Four bars carry the carriage of an air cylinder, two in each side groove of its aluminium barrel. Distances outward run from the root of the barrel's groove, lengths from the carriage's middle.

- Barrel groove: 90 degrees, root radius 1 mm.
- Seat on the carriage: a facing 90 degree vee with its root 7 mm out. It backs the bar only up to 51 mm from the middle. At the rear it is fixed; in front, set screws move it in or out to adjust the play.
- Load: up to 270 N square to one flank, or to each of two at once; drag counts directly against the cylinder's thrust.
- Speed up to 2 m/s with light loads, 0.2 m/s with the full load; -30 to 80 °C.
- An oil pad fills the groove up to 11.9 mm from the middle; the carriage ends at 65 mm.
- An oiler at 56 mm has a 4 mm shank that ends 3.75 mm out. It should hold the bar lengthwise and feed the groove.
- 40,000 a year.

Two facing vees suggest a square bar standing on edge, about 4.9 mm across its flats, which takes load up, down and sideways. Polyethylene of ultra-high molecular weight (UHMW) slides easily on aluminium, wears far more slowly than ordinary HDPE and can be ram extruded, so the bar is simply cut from the profile and drilled.

The corners are cut off. The nose stays 1 mm from the groove's root, which clears the root radius and leaves a channel for oil. The flank that remains is about 3.3 mm wide. The seat backs 39 mm of the bar's 49 mm. That gives 129 mm², and 270 N presses with 2.1 MPa on average.

A 4.5 mm hole, 2.4 mm deep, takes the oiler's shank as a pin. A 1.5 mm hole runs on through the nose, so oil reaches the groove and then the pad.

Polyethylene swells noticeably by 80 °C. Across its flats the bar has 0.03 mm of play at 20 °C, but over 60 K it outgrows the aluminium by about 0.05 mm (4.9 x 60 x 0.00018), so between seats at 7 mm it is squeezed by about 0.02 mm. For use at 80 °C the front seat must be set about 0.1 mm further out, and drag when hot has to be tested.

The part in OpenSCAD (millimetres):

```openscad
// Guide bar. x runs from the carriage's middle, y outward from the barrel's middle (the groove's root is at y = 14.5), z up from the groove's middle.

$fn = 96;
eps = 0.01;

VEE_Y = 14.5;
CARRIAGE_L = 130;
END_L = 14;
BRIDGE_HALF = CARRIAGE_L / 2 - END_L;
OILER_X = 5;
BAR_X = 12;
BAR_L = 49;
BAR_H = 6.6;
BAR_NOSE_Y = 15.5;
BAR_BACK_Y = 20.6;
BAR_SEAT_Y = 21.5;
BAR_PLAY = 0.04;
// the oiler's shank pins the bar; oil runs on through its nose and along the vee's root to the felt
BAR_HOLE_D = 4.5;
BAR_HOLE_DEPTH = 2.4;
OIL_WAY_D = 1.5;

// A hole from z = 0 up; it ends in a 118 degree drill's cone.
module drilled_hole(d, depth) {
    rotate_extrude()
        polygon([
            [0, -eps],
            [d / 2, -eps],
            [d / 2, depth],
            [0, depth + d / 2 / tan(59)]
        ]);
}

// y from the barrel's middle, z from the guide groove's middle; the nose points toward -y.
module guide_bar_section() {
    root = VEE_Y + BAR_PLAY;
    half = [
        [BAR_NOSE_Y, BAR_NOSE_Y - root],
        [root + BAR_H / 2, BAR_H / 2],
        [BAR_SEAT_Y - BAR_H / 2, BAR_H / 2],
        [BAR_BACK_Y, BAR_SEAT_Y - BAR_BACK_Y]
    ];
    polygon(concat(half, [for (i = [3:-1:0]) [half[i][0], -half[i][1]]]));
}

difference() {
    translate([BAR_X, 0, 0])
        rotate([90, 0, 90])
            linear_extrude(BAR_L)
                guide_bar_section();

    translate([BRIDGE_HALF + OILER_X, BAR_BACK_Y, 0])
        rotate([90, 0, 0]) {
            drilled_hole(BAR_HOLE_D, BAR_HOLE_DEPTH);
            translate([0, 0, -2 * eps])
                cylinder(d = OIL_WAY_D, h = BAR_BACK_Y - BAR_NOSE_Y + 4 * eps);
        }
}
```
